We need a wheel for the third reduction of a small steering servo. It is fixed to a hardened pinion whose end is a toothed stub: 13 teeth, module 0.5, shift +0.5, turned down to 6.8 mm and 2.0 mm long. Take the shoulder under that stub as height zero.

An 11-tooth pinion drives it: module 0.4, 20 degrees, shift +0.4, centres 9.6, full teeth from -0.6 to 2.05. The ratio is 37:11. On the opposite side, 11.15 mm from the wheel's axis, stands a shaft collar 6.5 mm across. A gear's face lies 0.4 below and a bush's face 2.2 above.

At stall it passes 0.42 N m to the stub, greased, at up to 183 rpm. Yearly quantity 20,000.

The collar limits the size: the tip radius must stay under 11.15 - 3.25 = 7.9 mm. Thirty-seven teeth of module 0.4 with a shift of -0.4 reach 7.64, which leaves 0.26.

The driving teeth press with about 64 N, friction included, on a 1.8 mm face. I estimate the flank pressure at some 1,460 MPa, far beyond brass or soft steel. So the wheel is 42CrMo4: a disc parted from bar, broached, hobbed, hardened to 48 HRC and blackened.

The hole copies the stub's teeth, so the torque goes through tooth flanks and not friction alone. A hardened hole can't yield to the stub. It is therefore only 0.02 mm tight across the tips, and it just touches the curved flanks in their middle. At 1.8 mm thick the wheel leaves 0.2 mm of stub standing proud, which keeps its face off the bush.

The model, in CadQuery:

```python
"""Third wheel."""

import math
import cadquery as cq

MESH_3 = (0.4, 11, 37, 0.4, -0.4, 0.02)
MESH_4 = (0.5, 13, 31, 0.5, -0.2, 0.01)  # spread, so that the third wheel clears the output's collar
PRESSURE_ANGLE = 20


def pinion_of(mesh):
    return mesh[0], mesh[1], mesh[3], mesh[5]


def wheel_of(mesh):
    return mesh[0], mesh[2], mesh[4], mesh[5]


def tip_d(gear):
    module, teeth, shift, _ = gear
    return module * (teeth + 2 + 2 * shift)


def root_d(gear):
    module, teeth, shift, _ = gear
    return module * (teeth - 2.5 + 2 * shift)


WHEEL_3_T = 1.8
STUB_3_D = 6.8
SOFT_WHEEL_FIT, HARD_WHEEL_FIT = (0.03, 0.01), (0.02, -0.01)


def polar(radius, angle):
    return radius * math.cos(angle), radius * math.sin(angle)


def half_tooth(gear, radius):
    """Half the angle that an involute tooth spans at a radius."""
    module, teeth, shift, backlash = gear
    pressure = math.radians(PRESSURE_ANGLE)
    base = module * teeth / 2 * math.cos(pressure)
    thickness = module * (math.pi / 2 + 2 * shift * math.tan(pressure)) - backlash
    local = math.acos(min(base / radius, 1))
    return thickness / (module * teeth) + math.tan(pressure) - pressure - math.tan(local) + local


def gear_outline(gear):
    """Involute teeth, the first on +X."""
    module, teeth, *_ = gear
    root, tip, pitch = root_d(gear) / 2, tip_d(gear) / 2, 2 * math.pi / teeth
    start = max(root, module * teeth / 2 * math.cos(math.radians(PRESSURE_ANGLE)))
    start = start if start - root > module / 10 else root
    radii = [start + (tip - start) * (k / 4) ** 1.5 for k in range(5)]
    foot = half_tooth(gear, start)
    outline = cq.Workplane("XY").moveTo(*polar(root, -foot))
    for k in range(teeth):
        at = k * pitch
        rising, falling = ([polar(r, at + side * half_tooth(gear, r)) for r in radii] for side in (-1, 1))
        if start > root:
            outline = outline.lineTo(*rising[0])
        outline = (
            outline.spline(rising[1:], includeCurrent=True)
            .threePointArc(polar(tip, at), falling[-1])
            .spline(falling[-2::-1], includeCurrent=True)
        )
        if start > root:
            outline = outline.lineTo(*polar(root, at + foot))
        outline = outline.threePointArc(polar(root, at + pitch / 2), polar(root, at + pitch - foot))
    return outline.close()


def socket_points(pinion, stub_d, fit=SOFT_WHEEL_FIT):
    """Corners of the toothed hole that grips a pinion's turned-down teeth."""
    module, teeth, *_ = pinion
    tip_press, flank_press = fit
    root, inner, outer = root_d(pinion) / 2 + 0.1 * module, root_d(pinion) / 2 + 0.45 * module, (stub_d - tip_press) / 2
    gap = math.pi / teeth - 0.3 * module / root
    foot, head = (half_tooth(pinion, r) - flank_press / r for r in (inner, outer))
    corners = [(root, -gap), (inner, -foot), (outer, -head), (outer, 0), (outer, head), (inner, foot), (root, gap)]
    return [polar(r, 2 * math.pi * k / teeth + a) for k in range(teeth) for r, a in corners]


gear = wheel_of(MESH_3)
thickness = WHEEL_3_T
pinion = pinion_of(MESH_4)
stub_d = STUB_3_D
fit = HARD_WHEEL_FIT

socket = cq.Workplane("XY").polyline(socket_points(pinion, stub_d, fit)).close().extrude(thickness)
wheel = gear_outline(gear).extrude(thickness).cut(socket)

result = wheel
```
